On a gantry carriage, an arm holds the fixed end of the ram's energy chain out in front. Datum: the corner where its centre line meets that of an upright post.

- The post is 40 mm square tube and comes from below. Post and arm are joined for good, with a rib in the corner beneath.
- The chain is 180 mm wide and hangs on the arm's left face, centred 396 mm in front. Two M6 × 12 screws, 45 mm to either side of that centre, go through its 6 mm end plate.
- A cable of 9 mm and a hose of 8 mm run along the right face and need two fixing points.
- A 25 mm rod moves up and down past the arm, 55 mm to the right and 130 mm in front.
- Chain and lines weigh about 50 N. The carriage stops hard.
- 40 a year.

The load is small: 50 N at 396 mm bends a 40 mm square tube by about 0.03 mm. What sets the wall is thread. The chain's screws reach 6 mm past its end plate, so a 6 mm wall takes them directly, with no nuts inside a closed tube.

The arm is sawn from 40 × 40 × 6 mm tube in S235. One end is mitred at 45° to meet the post, and the other is cut square 485 mm out, 44 mm beyond the last chain screw. Its right face lies 22 mm clear of the moving rod.

Two M4 holes in that face, at 100 and 280 mm, take tie mounts for the cable and the hose. They lie on either side of the rod's place at 130 mm, so no mount stands right beside it.

CAD program (OpenSCAD, mm):

```openscad
// Chain arm. Built from the corner with the post.

$fn = 96;
eps = 0.01;

POST_Y = -20;
POST_W = 40;
POST_WALL = 6;
POST_R = 8;
CHAIN_ARM_L = 485;
Z_CHAIN_Y = -416;
CHAIN_SCREW_Y = 45;
TIE_SCREW_D = 4;

// Rotations that turn z to the way that a face looks.
RIGHT = [0, 90, 0];
LEFT = [0, -90, 0];

CHAIN_ARM_TIES = [for (y = [-280, -100]) [POST_W / 2, y, 0]];

function pair(half, centre = 0) = [centre - half, centre + half];

module holes(spots, way, d, depth) {
    for (spot = spots)
        translate(spot)
            rotate(way)
                translate([0, 0, -depth - eps])
                    cylinder(d = d, h = depth + 2 * eps);
}

module rounded_rectangle(width, depth, radius) {
    offset(r = radius)
        square([width - 2 * radius, depth - 2 * radius], center = true);
}

module tube(width, depth, wall, radius) {
    difference() {
        rounded_rectangle(width, depth, radius);
        rounded_rectangle(width - 2 * wall, depth - 2 * wall, radius - wall);
    }
}

// What lies beyond a slanted plane through the origin, to be sawn off.
module mitre(angle, size = 3 * POST_W) {
    rotate([angle, 0, 0])
        translate([-size / 2, -size / 2, 0])
            cube(size);
}

difference() {
    translate([0, POST_W, 0])
        rotate([90, 0, 0])
            linear_extrude(CHAIN_ARM_L + POST_W)
                tube(POST_W, POST_W, POST_WALL, POST_R);
    mitre(225);
    holes([for (y = pair(CHAIN_SCREW_Y, Z_CHAIN_Y - POST_Y)) [-POST_W / 2, y, 0]], LEFT, 6, POST_WALL);
    holes(CHAIN_ARM_TIES, RIGHT, TIE_SCREW_D, POST_WALL);
}
```
